One shaft lifts the cradle of a board unloader by two chains, so that both sides rise together.

Places along it, from the middle: bearing units at 870 mm on both sides, hoist sprockets at 955 mm on both sides, and a driven sprocket at +770 mm. All three sprockets have hubs 72 mm long and a pitch radius of 61 mm. Bearings and sprockets are bought, and come in bores of 40, 50 and 60 mm.

Each hoist chain pulls down with 5.0 kN, half the weight of an 800 kg load and a 215 kg cradle. The drive chain pulls almost level with 10 kN. The two sides should stay within 1 mm of each other. The shaft turns at 47 rpm, starts and stops all day, and sits under a hood. 20 a year.

Bending is worst at the driven sprocket. The hoist chains give 5.0 kN x 85 mm = 0.43 kNm there, and the drive chain 10 x 100 x 1,640 / 1,740 = 0.94 kNm at right angles, together 1.03 kNm. On 50 mm that is 84 MPa, or about 96 MPa with the keyway. A 40 mm shaft would reach 165 MPa before its keyway.

Twist also favours 50 mm. With 305 Nm to each side, the far sprocket lags the near one by about 0.6 mm of chain.

I use bought 42CrMo4 bar, ground to h6, so bearings and hubs slide on without turning. It is sawn to 1,986 mm, which ends 2 mm outside the hubs. Three keyways for 14 x 9 x 70 keys are milled in one line, so both hoist sprockets take the same angle. The shaft has no steps; set screws hold everything in place.

The model, in build123d:

```python
"""Hoist shaft, along Z: z = 0 is its end at -993 mm, and its middle lies at z = 993."""

import math
from collections import namedtuple
from functools import cache
from build123d import *

Y = Vector(0, 1, 0)
Z = Vector(0, 0, 1)
GREY = "#75757b paint"
Section = namedtuple("Section", "type w h wall")
THICK = 20
SHAFT = 40
HEAVY_SHAFT = 50
SHAFTING = "steel", "alloy steel 42CrMo4"  # bought quenched, tempered and ground to h6
Key = namedtuple("Key", "w h length depth")  # DIN 6885 A; depth: in the shaft
SHORT_KEY = Key(12, 8, 36, 5)
HEAVY_KEY = Key(14, 9, 70, 5.5)
Hub = namedtuple("Hub", "bore d key screw screw_z")  # the set screw's size, and its place from the key's middle
Bearing = namedtuple("Bearing", "bore height length pitch width base hole")
UCP210 = Bearing(HEAVY_SHAFT, 57.2, 206, 159, 60, 21, (23, 20))
Sprocket = namedtuple("Sprocket", "teeth pitch tip width depth pins hub")  # ISO 606; tip radius, tooth width and depth; its chain's width over the pins
Z15 = Sprocket(15, 25.4, 65, 15, 18, 36.1, Hub(SHAFT, 76, SHORT_KEY, (8, 16), 13.5))
HOIST_Z15 = Z15._replace(hub=Hub(HEAVY_SHAFT, 88, HEAVY_KEY, (8, 16), 26))


def whole_links(s, near):
    """The centres next to near at which an even number of links closes round two of these sprockets."""
    return (2 * round(near / s.pitch + s.teeth / 2) - s.teeth) * s.pitch / 2


def chain_run(s, near, across):
    """How far apart such a chain holds two shafts one way, if they lie across apart the other way."""
    return math.copysign(math.sqrt(whole_links(s, math.hypot(near, across)) ** 2 - across ** 2), near)


GM_HEIGHT = 130
UN_TOP = 2700
UN_MOTOR_Z = UN_TOP + THICK + GM_HEIGHT
HOIST_SHAFT_Z = UN_TOP + THICK + UCP210.height
HOIST_X = 4710
HOIST_CHAIN_Y = 955
HOIST_END = 993
HOIST_MOTOR = HOIST_X + chain_run(Z15, 420, UN_MOTOR_Z - HOIST_SHAFT_Z), 770
PIECES, MAKERS = {}, {}
ON_BASE = (Align.CENTER, Align.CENTER, Align.MIN)


def title(make):
    return make.__name__[5:].replace("_", " ").capitalize()


def listed(entry):
    def register(make):
        PIECES[title(make)] = {**entry, "folder": make.__name__[5:]} if "bought" not in entry else entry
        MAKERS[title(make)] = cache(make)
        return MAKERS[title(make)]
    return register


def made(finish=GREY, material="mild steel S235"):
    """Lists a piece that the shop makes."""
    return listed({"material": material, "finish": finish})


def rod(d, length, place, mode=Mode.ADD):
    with Locations(place):
        Cylinder(d / 2, length, align=ON_BASE, mode=mode)


def drill(holes):
    for hole in holes:
        place = Plane(hole.at, z_dir=hole.along).location
        rod(hole.d, hole.depth, place, Mode.SUBTRACT)
        if hole.blind:
            rod(hole.d - hole.pitch, hole.depth + 3 * hole.pitch, place, Mode.SUBTRACT)


def round_bar(d, wall=0):
    return Section("tube" if wall else "round", d, d, wall)


def bar(section, length, start=0, end=0, holes=(), keyways=()):
    """A sawn length along Z. start, end: mitres across its width. keyways: (middle, key), on +Y."""
    kind, w, h, wall = section
    slopes = [math.tan(math.radians(a)) for a in (start, end)]
    spare = w * max(map(abs, slopes))
    with BuildPart() as piece:
        with BuildSketch(Plane.XY.offset(-spare)) as outline:
            if kind == "box":
                RectangleRounded(w, h, 2 * wall)
                RectangleRounded(w - 2 * wall, h - 2 * wall, wall, mode=Mode.SUBTRACT)
            elif kind == "rect":
                Rectangle(w, h)
            elif kind == "channel":
                Polygon((-w / 2, 0), (w / 2, 0), (w / 2, h), (w / 2 - wall, h), (w / 2 - wall, wall), (wall - w / 2, wall), (wall - w / 2, h), (-w / 2, h), align=None)
            elif kind == "angle":
                Polygon((0, 0), (w, 0), (w, wall), (wall, wall), (wall, h), (0, h), align=None)
            else:
                Circle(w / 2)
                if wall:
                    Circle(w / 2 - wall, mode=Mode.SUBTRACT)
        extrude(outline.sketch, length + 2 * spare)
        if spare:
            split(bisect_by=Plane((0, 0, 0), z_dir=(-slopes[0], 0, 1)), keep=Keep.TOP)
            split(bisect_by=Plane((0, 0, length), z_dir=(-slopes[1], 0, 1)), keep=Keep.BOTTOM)
        drill(holes)
        for z, k in keyways:
            with BuildSketch(Plane((0, w / 2 - k.depth, z), x_dir=Z, z_dir=Y)) as pocket:
                SlotOverall(k.length, k.w)
            extrude(pocket.sketch, k.h, mode=Mode.SUBTRACT)
    piece.part.stock = dict(section=section, length=length, mitres=(start, end), holes=holes, keyways=keyways)
    return piece.part


def keyed_shaft(d, ends, hubs):
    """ends, and the keys of hubs, are measured along the axis that it will lie on."""
    return bar(round_bar(d), ends[1] - ends[0], keyways=[(z - ends[0], hub.key) for z, hub in hubs.items()])


@made(*SHAFTING)
def make_hoist_shaft():
    return keyed_shaft(HEAVY_SHAFT, (-HOIST_END, HOIST_END), dict.fromkeys((-HOIST_CHAIN_Y, HOIST_MOTOR[1], HOIST_CHAIN_Y), HOIST_Z15.hub))


result = make_hoist_shaft()
```
